- Upper plate of a desktop solar tracker. It carries seven sensor and control modules, four light shades and the tower of the moving head.
- Datum: middle of the plate, y to the rear, in mm.
- Below: four posts with M3 threads at (±63.5, ±63.5).
- Above: four tower posts with M3 threads at (±14, −21) and (±14, 10).
- Modules stand on sprung pins for 4.8 holes at 8 pitch, which catch under a plate 3 thick. Pupils move them about the outer area.
- Shades: 3 thick, each with a sprung tab for an opening 30 long, centred 33 from the middle on all four sides.
- Seven leads pass down between the tower posts. The largest plug is 10.1 × 2.5 × 14.
- A hand may press 50 N anywhere.
- 3,000 a year, for a desk area 160 wide.

The pins settle the thickness at 3 mm. Acrylic sheet comes in that size, and a laser cuts the 200-odd holes without a tool.

A 137 mm square puts 2.1 mm of plate outside the last row of brick holes. The grid has 17 × 17 places. I leave the four corners to the posts and keep the middle 9 × 9 plain, because tower, shades and leads need it.

The shade slots are 3.25 mm wide for 3 mm sheet. The tabs grip along the 30 mm length, so the width can have play. A 22 mm hole centred between the tower posts passes the largest plug with the other leads already in place.

Strength: 50 N at the centre, on posts 127 mm apart, gives 1,590 N mm. The weakest line there keeps about 70 mm of plate, or 105 mm³, hence about 15 MPa. Acrylic breaks near 70 MPa. A press at mid-edge is to be tested.

CAD program (CadQuery, mm):

```python
"""Deck."""

import cadquery as cq

PLATE = 3.0  # acrylic and plywood sheet
M3_HOLE = 3.2
DECK_W, DECK_R = 137.0, 5.0
GRID, GRID_HOLE, GRID_REACH, GRID_PLAIN = 8.0, 4.8, 8, 4  # toy-brick grid; places each side of the middle, and those left plain
POST_PITCH = 127.0
TOWER_X, TOWER_Y, TOWER_AT = 28.0, 31.0, -5.5
CABLE_HOLE = 22.0
SHADE_AT = 33.0
TAB_W = 30.0
TAB_PLAY = 0.25
SIDES = (0, 90, 180, 270)


def corners(across, along, x=0.0, y=0.0):
    return [(x + i * across / 2, y + j * along / 2) for i, j in ((-1, -1), (1, -1), (1, 1), (-1, 1))]


POSTS = corners(POST_PITCH, POST_PITCH)
TOWER = corners(TOWER_X, TOWER_Y, y=TOWER_AT)
PLACES = range(-GRID_REACH, GRID_REACH + 1)
GRID_HOLES = [(i * GRID, j * GRID) for j in PLACES for i in PLACES if max(abs(i), abs(j)) > GRID_PLAIN and min(abs(i), abs(j)) < GRID_REACH]

result = (
    cq.Workplane("XY")
    .box(DECK_W, DECK_W, PLATE, centered=(True, True, False))
    .edges("|Z")
    .fillet(DECK_R)
    .faces(">Z")
    .workplane()
    .pushPoints(GRID_HOLES)
    .hole(GRID_HOLE)
    .pushPoints(POSTS + TOWER)
    .hole(M3_HOLE)
    .polarArray(SHADE_AT, 0, 360, len(SIDES))
    .rect(PLATE + TAB_PLAY, TAB_W)
    .cutThruAll()
    .pushPoints([(0, TOWER_AT)])
    .hole(CABLE_HOLE)
)
```
